Design the foot that carries a 33 kg robot arm on its stand. Heights are from the underside; x points to the cable exit.

- Stand: four M8 on a 170 mm circle, at 45° to x, tightened from above; 8 mm pins at x = 10, y = ±60.
- Above: the first joint's 140 mm spigot rests at 84.7 mm. Twelve countersunk M5 enter it radially at 92.45 mm, at ±12° and every 30° from 45° to 315°. The joint's 151 mm barrel turns from 99.7 mm up. A 14 mm band below it needs a 147 mm seat.
- Cable: 8.5 mm, entering at the underside through a 14 × 16 mm bush, with a 21 × 26 mm ferrite, then up through an M16 gland at x = −30 on a plate with three M2.5 screws on a 26.8 mm circle. Earth screw M4.

Loads: 340 N m tipping and 330 N m twisting at the drives' peak; up to 600 N m either way when a joint's brake catches the moving arm and slips. We need 5,000 a year, and no casting die is budgeted.

Without a die, the foot is turned from 6061-T6 bar and milled from both sides.

Tipping about one bolt diagonal pulls one bolt with at most 600 / 0.17 = 3.5 kN, little for M8. The base is 190 mm across, just enough to surround the bolt seats, and tapers up to the 151 mm barrel. Each bolt stands in a pocket open to the outside, so a key reaches it from above; its seat is 28 mm up.

Solid metal would be dead weight. Three terraces, 22, 44 and 62 mm deep, hollow the underside and step inwards as the outside does. They step round the bolts and pins, and give the ferrite and gland their room. A 6 mm floor carries the gland.

One pin gets a round hole and the other a slot, so that small errors in their spacing do not jam. The top lip is 3.5 mm thick and ends at 99.2 mm, 0.5 mm short of the turning barrel.

CAD program (CadQuery, mm):

```python
"""Foot."""

import math
import cadquery as cq

SHOULDER_HEIGHT = 180.7
LEAD = 0.5
EDGE = 0.3
CLEARANCE = {2: 2.4, 2.5: 2.9, 3: 3.4, 4: 4.5, 5: 5.5}
SUNK_HEAD = {3: 6.72, 4: 8.96, 5: 11.2}
RING_SCREWS = 12  # in every screw ring
HALF_STEP = 180 / RING_SCREWS
ODD_SCREW = 12  # in each radial ring two screws stand this far each side of x, so that links mate one way only
SUNK = 0.25  # radial screw heads under the lip's skin
BAND_T = 1.8
BAND_PROUD = 0.3
SLIDE_T = 0.5
RUN_GAP = 0.5
FLANGE_WEB = 11.5

# the large joint
BARREL_R = 151 / 2
END = 81  # origin to the barrel's output end, and to the end of the port
BAND = 14
SPIGOT = 140
M = 5  # thread of the screw rings
PILOT = 3.5  # depth of the circular spline's seat beyond the barrel's end
LIP_R = BARREL_R + BAND_PROUD - BAND_T - SLIDE_T
SCREW_LINE = (BAND - RUN_GAP) / 2  # radial screws, from the lip's root
SOCKET = PILOT + FLANGE_WEB - BAND  # how far a spigot goes in past the lip's root

FOOT_D, FOOT_SKIRT, FOOT_NECK = 190, 20, 79
FOOT_H = SHOULDER_HEIGHT - END - BAND
BOLT_PCD, BOLT_HOLE, BOLT_SEAT, SCALLOP_R, SCALLOP_FLARE = 170, 8.5, 28, 8.5, 54  # four M8
DOWEL, DOWEL_X, DOWEL_R, DOWEL_DEPTH, DOWEL_SLOT = 8, 10, 60, 10, 2  # hole and slot for 8 mm pins
TERRACES = [(22, 86, 15, 10), (44, 79, 16, 11), (62, 68, 0, 12)]  # depth, radius, bolt lobe, dowel lobe
TERRACE_FILLET, TERRACE_BLEND, FOOT_FLOOR = 9, 3, 6
FOOT_ROOF = TERRACES[-1][0]
NOTCH_W = 14
NOTCH_H = 16
GLAND_X = -30
GLAND_M = 16
GLAND_SCREW_R = 13.4
ROOF_HOLES, ROOF_HOLE_D, ROOF_HOLE_DEPTH = [(-15, -19), (-15, 19), (7, 21), (7, -21)], 3.3, 3
EARTH_AT = (-30, 36)


def tan(degrees):
    return math.tan(math.radians(degrees))


def half_section(points):
    """The sketch of a round piece, from corners (radius, height), (radius, height, chamfer) or (radius, height, 0, fillet)."""
    corners = [p[:2] for p in points]
    section = cq.Sketch().polygon([*corners, corners[0]])
    for r, z, *edge in points:
        if edge:
            corner = section.reset().vertices(cq.selectors.NearestToPointSelector((r, z, 0)))
            section = corner.chamfer(edge[0]) if edge[0] else corner.fillet(edge[1])
    return section.reset()


def lip_hole(root):
    """A countersunk hole on +x, for a lip whose root lies at this height."""
    hole_r = CLEARANCE[M] / 2
    head_r = SUNK_HEAD[M] / 2 + 2 * SUNK
    depth = LIP_R - SPIGOT / 2 + 1
    return (
        cq.Workplane("XZ", origin=(LIP_R + SUNK, 0, root + SCREW_LINE))
        .polyline([(0, 0), (0, head_r), (hole_r - head_r, hole_r), (-depth, hole_r), (-depth, 0)])
        .close()
        .revolve(360, (0, 0, 0), (1, 0, 0))
    )


def lip_corners(root):
    """The lip that takes a spigot, from its root outside to the bottom of its bore."""
    tip = root + BAND - RUN_GAP
    return [(LIP_R, root), (LIP_R, tip, EDGE), (SPIGOT / 2, tip, LEAD), (SPIGOT / 2, root - SOCKET)]


def foot_profile():
    floor = FOOT_ROOF + FOOT_FLOOR
    return [(0, 0), (FOOT_D / 2, 0, LEAD), (FOOT_D / 2, FOOT_SKIRT, 0, 20), (BARREL_R, FOOT_NECK, 0, 30), (BARREL_R, FOOT_H, EDGE), *lip_corners(FOOT_H),
            (SPIGOT / 2 - 3, FOOT_H - SOCKET), (SPIGOT / 2 - 3, floor, 0, 3), (0, floor)]


def terrace_room(depth, r, bolt_lobe, dowel_lobe):
    outline = cq.Workplane("XY").circle(r).extrude(-1)
    if bolt_lobe:
        outline = outline.cut(cq.Workplane("XY").polarArray(BOLT_PCD / 2, 45, 360, 4).circle(bolt_lobe).extrude(-1))
    outline = outline.cut(
        cq.Workplane("XY")
        .pushPoints([(DOWEL_X, DOWEL_R + 20), (DOWEL_X, -DOWEL_R - 20)])
        .slot2D(40 + 2 * dowel_lobe, 2 * dowel_lobe, 90)
        .extrude(-1)
    )
    return (
        outline.faces(">Z").wires().toPending()
        .offset2D(-TERRACE_FILLET)
        .offset2D(TERRACE_FILLET)
        .extrude(depth, combine=False)
        .faces(">Z").edges().fillet(TERRACE_BLEND)
    )


def scallop_outline():
    """The pocket over a bolt on +x."""
    apex, reach = BOLT_PCD / 2 - SCALLOP_R / math.sin(math.radians(SCALLOP_FLARE)), 32
    return half_section([(apex + reach, -reach * tan(SCALLOP_FLARE)), (apex + reach, reach * tan(SCALLOP_FLARE)), (apex, 0, 0, SCALLOP_R)])


foot = cq.Workplane("XZ").placeSketch(half_section(foot_profile())).revolve(360, (0, 0, 0), (0, 1, 0))

screw = lip_hole(FOOT_H)
for angle in [ODD_SCREW, *[2 * HALF_STEP * k + HALF_STEP for k in range(1, RING_SCREWS - 1)], -ODD_SCREW]:
    foot = foot.cut(screw.rotate((0, 0, 0), (0, 0, 1), angle))

for terrace in TERRACES:
    foot = foot.cut(terrace_room(*terrace))

# bolt holes, chamfered at both ends, under their pockets
scallop = cq.Workplane("XY", origin=(0, 0, BOLT_SEAT)).placeSketch(scallop_outline()).extrude(FOOT_H)
bolt = (
    cq.Workplane("XZ", origin=(BOLT_PCD / 2, 0, 0))
    .polyline([
        (0, 0), (BOLT_HOLE / 2 + LEAD, 0), (BOLT_HOLE / 2, LEAD),
        (BOLT_HOLE / 2, BOLT_SEAT - LEAD), (BOLT_HOLE / 2 + LEAD, BOLT_SEAT), (0, BOLT_SEAT),
    ])
    .close()
    .revolve(360, (0, 0, 0), (0, 1, 0))
)
for angle in range(45, 360, 90):
    foot = foot.cut(scallop.rotate((0, 0, 0), (0, 0, 1), angle))
    foot = foot.cut(bolt.rotate((0, 0, 0), (0, 0, 1), angle))

# dowel hole and slot
foot = foot.cut(cq.Workplane("XY").center(DOWEL_X, -DOWEL_R).circle(DOWEL / 2).extrude(DOWEL_DEPTH))
foot = foot.cut(cq.Workplane("XY").center(DOWEL_X, DOWEL_R).slot2D(DOWEL_SLOT + DOWEL, DOWEL, 90).extrude(DOWEL_DEPTH))
reach = DOWEL / 2 + DOWEL_SLOT / 2 + 0.5
dowel_mouths = [
    cq.selectors.BoxSelector((DOWEL_X - reach, y - reach, -1), (DOWEL_X + reach, y + reach, 1), boundingbox=True)
    for y in (-DOWEL_R, DOWEL_R)
]
foot = foot.edges(dowel_mouths[0] + dowel_mouths[1]).chamfer(LEAD)

# cable notch
foot = foot.cut(cq.Workplane("XY", origin=(FOOT_D / 2, 0, 0)).box(30, NOTCH_W, NOTCH_H, centered=(True, True, False)))

# gland and its screws
gland = cq.Workplane("XY", origin=(GLAND_X, 0, 0))
foot = foot.cut(gland.circle(GLAND_M / 2).extrude(FOOT_H))
foot = foot.cut(
    cq.Workplane("XY", origin=(GLAND_X, 0, 0))
    .polarArray(GLAND_SCREW_R, 60, 360, 3)
    .circle(2.5 / 2)
    .extrude(FOOT_H)
)

foot = foot.cut(
    cq.Workplane("XY", origin=(0, 0, FOOT_ROOF))
    .pushPoints(ROOF_HOLES)
    .circle(ROOF_HOLE_D / 2)
    .extrude(ROOF_HOLE_DEPTH)
)
foot = foot.cut(cq.Workplane("XY").center(*EARTH_AT).circle(2).extrude(FOOT_H))

result = foot
```
